Each drive wheel of the scrubber runs on its own axle, so that the gearmotor gives torque only: 20 N m, 45 at peak. Measure everything outward from the gearbox's face.

- Gearbox shaft: 14 mm, reaching to 36, with a 5 mm key from 10.5 to 33 that stands 2 mm proud; a 20 mm collar ends at 7.5.
- Two 6005 bearings, side by side from 13 to 37.
- Lip seal for a 32 mm shaft, from 39 to 45; the housing ends at 46.
- Wheel: seat at 56, a 40 mm pilot bore, four M8 bolts on a 62 mm circle.
- Four M6 cap screws on a 70 mm circle hold the gearbox. They must go in with the axle in place.

The tyre's middle is at 47 and may carry 844 N. The floor is wet. We need 100 a year.

Torque comes in at the middle and leaves at a flange, so the axle is a hollow, stepped turning. Type 303 stainless machines well and gives the seal a surface that won't rust.

The bearings sit on a 25 mm journal, between the shoulder of the 32 mm seal land and a circlip groove. A broached 5 mm keyway takes the drive. At 45 N m the key bears with 143 MPa, and the hollow section sees about 23 MPa of shear and, from the tyre's load, 14 of bending, counting the bore out to the keyway's corners.

The flange is 90 across and 8 thick, starting 2 mm clear of the housing. It has four tapped M8 holes, and a pilot of 39.92, 6 long, so the bolts don't have to centre the wheel. Four 11 mm holes between the bolts let the gearbox screws and their 10 mm heads through. Beyond the keyed length the bore opens to 20.

The model, in FreeCAD:

```python
"""Axle."""

import math
import FreeCAD as App
import Part
from FreeCAD import Vector

UP = Vector(0, 0, 1)
WHEEL_PCD = 62
WHEEL_PILOT = 40
GEAR_PCD = 70
BEARING_BORE = 25
BEARING_W = 12
BEARING_AT = 13
BEARINGS_END = BEARING_AT + 2 * BEARING_W
SEAL_SHAFT = 32
AXLE_START, AXLE_FLANGE_AT, AXLE_FLANGE_D, AXLE_FLANGE = 8, 48, 90, 8
WHEEL_SEAT = AXLE_FLANGE_AT + AXLE_FLANGE
DRIVE_SHAFT = 14
KEY = 5


def polar(r, degrees):
    return r * math.cos(math.radians(degrees)), r * math.sin(math.radians(degrees))


def ring_of(count, pcd, start=0):
    return [polar(pcd / 2, start + 360 * k / count) for k in range(count)]


def holes(part, d, spots, depth=24):
    """Holes in the part, each centred on its spot."""
    return part.cut([Part.makeCylinder(d / 2, depth, Vector(x, y, z - depth / 2)) for x, y, z in spots])


def turned(profile):
    """A section (radius, z), revolved about z."""
    points = [Vector(r, 0, z) for r, z in profile]
    face = Part.Face(Part.makePolygon(points + points[:1]))
    return face.revolve(Vector(0, 0, 0), UP, 360)


AXLE_GROOVE_D, AXLE_GROOVE_W = 23.9, 1.3  # DIN 471 25 x 1.2
AXLE_END, AXLE_RELIEF_D, AXLE_ACCESS_D = WHEEL_SEAT + 6, 20, 11
KEY_DEPTH = 2.3  # DIN 6885, 5 x 5
AXLE_R = (BEARING_BORE + 0.01) / 2  # k6
AXLE_JOURNAL = [(AXLE_R - 0.8, AXLE_START), (AXLE_R, AXLE_START + 0.8), (AXLE_R, BEARINGS_END), (SEAL_SHAFT / 2 - 0.5, BEARINGS_END), (SEAL_SHAFT / 2, BEARINGS_END + 1.5),
                (SEAL_SHAFT / 2, AXLE_FLANGE_AT), (AXLE_FLANGE_D / 2, AXLE_FLANGE_AT), (AXLE_FLANGE_D / 2, WHEEL_SEAT)]
AXLE_PILOT = [(WHEEL_PILOT / 2 - 0.04, WHEEL_SEAT), (WHEEL_PILOT / 2 - 0.04, AXLE_END - 0.8), (WHEEL_PILOT / 2 - 0.84, AXLE_END)]


def groove(part, d0, d1, z0, z1):
    """A ring cut from the part."""
    return part.cut(turned([(d0 / 2, z0), (d1 / 2, z0), (d1 / 2, z1), (d0 / 2, z1)]))


bore = [(AXLE_RELIEF_D / 2, AXLE_END), (AXLE_RELIEF_D / 2, BEARINGS_END), (DRIVE_SHAFT / 2, BEARINGS_END), (DRIVE_SHAFT / 2, AXLE_START + 0.4), (DRIVE_SHAFT / 2 + 0.4, AXLE_START)]
axle = turned(AXLE_JOURNAL + AXLE_PILOT + bore)
axle = groove(axle, AXLE_GROOVE_D, BEARING_BORE + 1, BEARING_AT - AXLE_GROOVE_W, BEARING_AT)
axle = axle.cut(Part.makeBox(DRIVE_SHAFT / 2 + KEY_DEPTH, KEY, BEARINGS_END, Vector(0, -KEY / 2, 0)))
axle = holes(axle, 8, [(*p, WHEEL_SEAT) for p in ring_of(4, WHEEL_PCD)])
axle = holes(axle, AXLE_ACCESS_D, [(*p, WHEEL_SEAT) for p in ring_of(4, GEAR_PCD, 45)])  # the gearbox screws go in through these

result = axle.removeSplitter()
Part.show(result)
```
